- Ends a lift's downward travel and spaces a fixed upright rod from the plate below.
- Stands on an aluminium plate; an 18 mm steel rod stands on top, its end 34 mm above that plate.
- An M8 screw comes up from the plate into the rod and clamps all three with roughly 16 kN.
- The moving stage slides over the rod through a 20 mm hole; its underside must land on this part, level with the rod's end.
- Landing force: up to 2780 N on each of the two.
- A 20 mm cable tube stands 25.6 mm away, axis to axis.
- Needed: 300 a year.

It has to be larger than the 20 mm hole that comes down on it, yet stay off the cable tube, which would touch it at 31 mm. I take 24 mm. That leaves 3.6 mm to the tube and a landing ring from 20 to 24 mm, 138 mm². At 2780 N it bears 20 MPa.

The clamp presses hardest under the rod's end, on a ring from 9 to 18 mm, 191 mm²: 16 kN makes 84 MPa. 6061-T6 carries both easily, and the stage lands aluminium on aluminium at low speed.

A plain sleeve does everything, so it is turned from bar, drilled through and faced at both ends, parallel within 0.02 mm. A saw cut won't do: 0.1 mm out of square over 24 mm would lean the 451 mm rod by 1.9 mm, and it has 1 mm of room in the stage's hole. At 0.02 mm it leans 0.4 mm. Its 34 mm length sets both the rod's height and the end of travel, which need no separate adjustment. The 9 mm bore clears the M8 screw.

The part in build123d (millimetres):

```python
"""Lower stop. A sleeve under the rod's lower end; the moving stage lands on it. z = 0 stands on the plate below."""

import math
from types import SimpleNamespace as Sizes
from build123d import *

CLEAR = {3: 3.4, 4: 4.5, 5: 5.5, 6: 6.6, 8: 9, 10: 11}
COLUMN_Z = 300
COLUMN_H = 830
ARM_Z = COLUMN_Z + COLUMN_H
PLATE_T = 16
TOP_T = 22
HEAD_T = 15
WIPER_T = 3
FINGER_GAP = 25
HEAD_Z = ARM_Z - TOP_T - HEAD_T
TUBE_TOP = HEAD_Z - FINGER_GAP - WIPER_T  # closed, the head plate still clears a finger (ISO 13854)
OUTER = Sizes(side=234, bore=212, corner=6, bore_corner=14, z=COLUMN_Z + PLATE_T, top=TUBE_TOP, port=106.5)
MIDDLE = Sizes(side=202, bore=188, corner=8, bore_corner=6, z=350, top=TUBE_TOP)
STOP_D = 24
LOWER_STOP_L = MIDDLE.z - OUTER.z


def outline(points):
    """A face through corners (x, y). A third number rounds that corner, or chamfers it if negative."""
    ends = []
    for before, point, after in zip([points[-1], *points], points, [*points[1:], points[0]]):
        corner, size = Vector(point[:2]), point[2] if len(point) > 2 else 0
        a, b = ((Vector(p[:2]) - corner).normalized() for p in (before, after))
        half = math.acos(max(-1, min(1, a.dot(b)))) / 2
        back = size / math.tan(half) if size > 0 else -size
        ends.append((corner + a * back, corner + (a + b).normalized() * (size / math.sin(half) - size) if size > 0 else None, corner + b * back))
    edges = []
    for (start, middle, end), following in zip(ends, [*ends[1:], ends[0]]):
        if (end - start).length > 1e-6:
            edges.append(Edge.make_line(start, end) if middle is None else Edge.make_three_point_arc(start, middle, end))
        if (following[0] - end).length > 1e-6:
            edges.append(Edge.make_line(end, following[0]))
    face = Face(Wire(edges))
    return face if face.normal_at().Z > 0 else -face


def turned(part, points):
    """Revolves a half section, given as (diameter, z) or (diameter, z, corner), about z."""
    part.profile = outline([(p[0] / 2, *p[1:]) for p in points])
    revolve(Plane.XZ * part.profile, Axis.Z)


def ring(bore, outside, z0, z1, edge=0.4):
    return [(bore, z0, -edge), (outside, z0, -edge), (outside, z1, -edge), (bore, z1, -edge)]


def finished(part):
    """The solid, with the turned section and the holes that it was built from."""
    piece = part.part
    piece.holes, piece.profile = getattr(part, "holes", []), getattr(part, "profile", None)
    return piece


length = LOWER_STOP_L
points = ring(CLEAR[8], STOP_D, 0, length, 0)

with BuildPart() as part:
    turned(part, points)

result = finished(part)
```
